This fin steadies a slow underwater vehicle and stands under its tail. Count x from the nose tip along the hull axis and z up from it. The hull's underside rises from z = −74 at x = 1238 to z = −44 at x = 1293, and ends at x = 1320. The keel further forward lies at z = −130, and the vehicle must not stand on its fin. A pocket in the tail, open downward, is centred at x = 1273, 26.6 mm long and 8.6 mm wide, with its roof at z = −43. Two M4 x 12 screws come down through the 5 mm roof at x = 1266 and 1278. The fin takes a sideways knock of 100 N near its tip, in fresh or sea water. Two are needed a year.

The knock sets the root. I make a flat fin of sintered PA12, 8 mm thick, with a tongue of 26 x 8 mm that fills the pocket with 0.6 mm of play. PA12 hardly weighs anything in water and gives a little when struck.

The tip ends at z = −126, 4 mm above the keel line. With 100 N at z = −121, the weakest place is the tongue at the inserts' lower ends, at z = −49: 100 x 72 mm on about 262 mm³ is 27 MPa, a little over half of what the nylon bears.

Two M4 threaded inserts sit in the tongue's top. The screws reach 7 mm in, through the whole 6 mm insert, and the holes run on for 3 mm to clear their tips.

The leading edge slopes from x = 1238 at the root to 1263 at the tip, so weed and lines slide off. The root follows the hull with a 0.2 mm gap, so the tongue seats first.

CAD program (build123d, mm):

```python
"""Lower fin."""

import math
from build123d import *

R = 130
NOSE_X = 208  # the elliptic nose ends here
TAIL_X = 863  # the elliptic tail begins here
TAIL_L = 457
SEAM = 0.2
FIN_T, FIN_TE, FIN_TIP_LE, FIN_ROOT_LE = 8, 1293, 1263, 1238
FIN_UP = 126
TONGUE_X = 1273
TONGUE_L = 26
TONGUE_TOP = -43
KEEL_SCREW_X = (1266, 1278)
CLEAR = {2.5: 2.9, 3: 3.4, 4: 4.5, 5: 5.5, 6: 6.6}
INSERT_L = 6


def turned(*points):
    """A body of revolution about z, from its (radius, z) outline."""
    with BuildPart() as body:
        with BuildSketch(Plane.XZ):
            with BuildLine():
                Polyline(*points, close=True)
            make_face()
        revolve(axis=Axis.Z)
    return body.part


def block(x0, x1, y0, y1, z0, z1):
    return Solid.make_box(abs(x1 - x0), abs(y1 - y0), abs(z1 - z0), Plane((min(x0, x1), min(y0, y1), min(z0, z1))))


def hull_radius(x):
    along = (NOSE_X - x) / NOSE_X if x < NOSE_X else max(x - TAIL_X, 0) / TAIL_L
    return R * math.sqrt(1 - along**2)


KEEL_INSERTS = [Location((x, 0, TONGUE_TOP)) for x in KEEL_SCREW_X]


def insert_hole(d, open_above=0.0, clear_below=3.0):
    """The seat of a heat-set insert from z = 0 down, with room for the screw's tip."""
    seat, tip = (d + 1) / 2, CLEAR[d] / 2
    return turned((0, open_above + 0.5), (seat, open_above + 0.5), (seat, -INSERT_L), (tip, -INSERT_L), (tip, -INSERT_L - clear_below), (0, -INSERT_L - clear_below))


def fin_outline(span, gap):
    """A fin lying flat: x as on the hull, y outward from its axis."""
    root = [(x, hull_radius(x) + gap) for x in (FIN_ROOT_LE + k * (FIN_TE - FIN_ROOT_LE) / 4 for k in range(5))]
    with BuildSketch() as outline:
        with BuildLine():
            ThreePointArc(*root[:3])
            ThreePointArc(*root[2:])
            Polyline(root[-1], (FIN_TE, span), (FIN_TIP_LE, span), root[0])
        make_face()
    return outline.sketch


with BuildPart() as fin:
    extrude(Plane.XZ.rotated((180, 0, 0)) * fin_outline(FIN_UP, SEAM), amount=FIN_T / 2, both=True)
    add(block(TONGUE_X - TONGUE_L / 2, TONGUE_X + TONGUE_L / 2, -FIN_T / 2, FIN_T / 2, TONGUE_TOP, -hull_radius(FIN_ROOT_LE)))
    with Locations(*KEEL_INSERTS):
        add(insert_hole(4), mode=Mode.SUBTRACT)

result = fin.part
```
